Fitters take this cover off to reach a motor's resolver and plugs. It closes a cast connection box, 170 × 105 mm, and follows the outline of its rim. Six M5 threads in the rim lie, from the shaft axis, at (51.5, 0), (25, ±46), (−58, ±44) and (−105.5, 0). An O-ring of 2 mm cord lies in a groove 1.55 deep in the rim, inside the screws. The joint must keep out water to IP67, and weld spatter lands on the outside. Wires fed from 453 V run under the lid, so it must be earthed through its joint with the box, whose rim is bare metal. 2,000 a year are needed.

Since groove and threads are in the box, a flat plate is enough, and laser cutting follows the curved outline without a tool. I take 5052 aluminium sheet. It is painted only once it is screwed to the box, so that its underside stays bare and carries the earth.

The thickness follows from the seal. The longest gap between screws is 83 mm. If the cord pushes with 2 N/mm on a strip 15 wide and held at both ends, 3 mm of aluminium bows 2 × 83⁴ / (384 × 70,000 × 33.8) = 0.10 mm. The cord is squeezed by 0.45 mm, so it stays tight at mid-span.

The six holes are 5.5 mm, which gives the screws 0.5 mm of play. The upper rim is rounded to R1, because the lid is handled at every service.

The part in CadQuery (millimetres):

```python
"""Lid."""

import math
import cadquery as cq

EDGE_R = 1  # the lid's upper rim
FLANGE_W = 105
AXIS_HEIGHT = FLANGE_W / 2
LID_T = 3
LOBE_R = 6.5
TOP_SCREW, SIDE_SCREW, TIP_SCREW = (25, AXIS_HEIGHT - LOBE_R), (-58, 44), (-105.5, 0)
FAR_SCREW = (51.5, 0)
BOX_CIRCLES = [(*FAR_SCREW, LOBE_R), (58.5, 13.5, -8), (42.5, 26, 8), (40, 46, -8), (*TOP_SCREW, LOBE_R), (-27.5, AXIS_HEIGHT - 8, 8), (-43.5, 51, -8),
               (*SIDE_SCREW, LOBE_R), (-74.5, 58, -15), (-73, 10, 32.5), (-120.5, 17.5, -15), (*TIP_SCREW, LOBE_R)]
LID_SCREWS = [FAR_SCREW, TOP_SCREW, SIDE_SCREW, TIP_SCREW, (SIDE_SCREW[0], -SIDE_SCREW[1]), (TOP_SCREW[0], -TOP_SCREW[1])]
LID_HOLE_D = 5.5


def wrap(upper):
    """Lines and arcs round a chain of circles and its mirror image: for each circle, where the outline meets it, the middle of its arc, and where it leaves."""
    chain = [(cq.Vector(x, y), r) for x, y, r in [*upper, *[(x, -y, r) for x, y, r in reversed(upper) if y]]]
    normals = []
    for (a, ra), (b, rb) in zip(chain, chain[1:] + chain[:1]):
        d = b - a
        angle = math.atan2(d.y, d.x) - math.acos((ra - rb) / d.Length)
        normals.append(cq.Vector(math.cos(angle), math.sin(angle)))
    return [(centre + normals[k - 1] * r, centre + (normals[k - 1] + normals[k]).normalized() * r, centre + normals[k] * r)
            for k, (centre, r) in enumerate(chain)]


def wrap_outline(upper):
    """The closed outline given by wrap()."""
    arcs = wrap(upper)
    last = arcs[-1][2]
    outline = cq.Workplane("XY").moveTo(last.x, last.y)
    for start, middle, end in arcs:
        outline = outline.lineTo(start.x, start.y).threePointArc((middle.x, middle.y), (end.x, end.y))
    return outline.close()


result = (
    wrap_outline(BOX_CIRCLES)
    .extrude(LID_T)
    .faces(">Z").edges().fillet(EDGE_R)
    .faces(">Z").workplane(origin=(0, 0, 0))
    .pushPoints(LID_SCREWS)
    .hole(LID_HOLE_D)
)
```
